Design the cushion that sticks a 3.3 g radio receiver to the flat top plate of a small quadcopter, 250 a year, against motor vibration and bumps of 10 g. With the plate's centre as datum and x forward, the receiver's flat underside covers x = -12 to 15 and y = -15.3 to 2.7 mm, and one corner lies over a screw head at (15.25, -15.25) that is 4.5 mm across and 1.5 mm high. A 3.2 mm hole at (-5.3, 4.4) must stay open for a cable tie, and hexagon heads 5.5 mm across flats stand at (±10, 7.4). The receiver's rightmost rear pin, which carries no plug, reaches 2.6 mm above the board's underside, and over its tip a duct's lip hangs 5.2 mm above the plate.

The screw head under the receiver's corner sets the thickness. At 1.5 mm the cushion would only bring the board level with the head and leave no gap: as soon as the foam gave, the corner would knock on steel, and vibration and bumps would get past the cushion. The foam is therefore 3 mm thick; even squeezed by a third, it keeps the board 0.5 mm clear of the head. Unsqueezed, it would lift the tip of the unused pin to 5.6 mm, into the duct's lip, so the designer who fits the receiver is asked to have 2 mm cut off that pin; the lip slants upwards from there, and in height what is left of the pin clears it by 0.8 mm and the receiver's plug by 0.4 mm. The camera's leads, which run along the receiver's right edge, are asked to stay within 4.3 mm of the plate, as higher up they would meet the front duct's lip.

Self-adhesive foam holds both faces and gives a little under vibration. It is cut flat from sheet as a plain disc 16 mm across, which has no corners to peel and can go on at any angle.

Centred at (1, -3), the disc clears the tie hole by 0.1 mm and the nearer hexagon head by more than 2 mm. Its rim shows 2.3 mm beyond the receiver's left edge. About 180 mm² remains in contact, and a 10 g bump loads that with 0.3 N, or 2 kPa.

The part in CadQuery (millimetres):

```python
"""Receiver pad, drawn about its own centre, which goes to (1, -3) on the plate; z = 0 is the plate's top."""

import cadquery as cq

RX_PAD_D = 16
RX_PAD_T = 3  # squeezed by a third, it still holds the board 0.5 above the screw head

pad = cq.Workplane("XY").circle(RX_PAD_D / 2).extrude(RX_PAD_T)

result = pad
```
